When somebody leans on a rear corner of this three-wheeled indoor robot, the corner must come down on something solid after a few millimetres. The part hangs from a 5 mm acrylic deck whose underside is 44 mm above the floor. An M3 screw comes from above through a 3.6 mm hole and reaches 8.5 mm below that underside. In normal driving the part must not touch the floor, which has joints up to 2 mm high. It has to take 100 N straight down. Nothing else stands near it. Yearly need: 20.

I want a gap larger than a 2 mm floor joint, but small enough that the robot barely tips. A length of 39 mm leaves 5 mm.

The part is a plain turned pillar in 6061 aluminium, 8 mm across. At the threaded end the section is 43 mm², so 100 N gives only 2.3 MPa. The diameter is there for a broad seat against the acrylic. The lower edge is rounded to 2 mm, so that a leg that touches while the robot moves slides instead of digging in, though a full 2 mm joint can still catch it.

Only the top is drilled, 13 mm deep with 10 mm of M3 thread, which takes the screw's 8.5 mm with room to spare. The top edge has a 0.3 mm chamfer.

CAD program (OpenSCAD, mm):

```openscad
// Leg. Keeps a rear corner of the deck off the floor when it is leant on.

$fn = 96;

POST_THREAD = 10;
POST_DRILLED = 13;
LEG_D = 8;
LEG_LENGTH = 39;
LEG_FOOT_R = 2;  // the foot, 5 above the floor
LEG_CHAMFER = 0.3;
eps = 0.01;

module rod(d, z0, z1) {
    translate([0, 0, z0])
        cylinder(d = d, h = z1 - z0);
}

// A blind hole on the axis from z0 down to z1, with its 118 degree point.
module drilled(d, z0, z1) {
    rotate_extrude()
        polygon([[0, z0], [0, z1 - 0.3 * d], [d / 2, z1], [d / 2, z0]]);
}

module leg_blank() {
    rotate_extrude()
        polygon(concat(
            [[0, 0]],
            [for (a = [-90 : 360 / $fn : 0])
                [LEG_D / 2 - LEG_FOOT_R + LEG_FOOT_R * cos(a),
                 LEG_FOOT_R + LEG_FOOT_R * sin(a)]],
            [[LEG_D / 2, LEG_LENGTH - LEG_CHAMFER],
             [LEG_D / 2 - LEG_CHAMFER, LEG_LENGTH],
             [0, LEG_LENGTH]]
        ));
}

difference() {
    leg_blank();
    drilled(2.5, LEG_LENGTH + eps, LEG_LENGTH - POST_DRILLED);
    rod(3, LEG_LENGTH - POST_THREAD, LEG_LENGTH + eps);  // M3
}
```
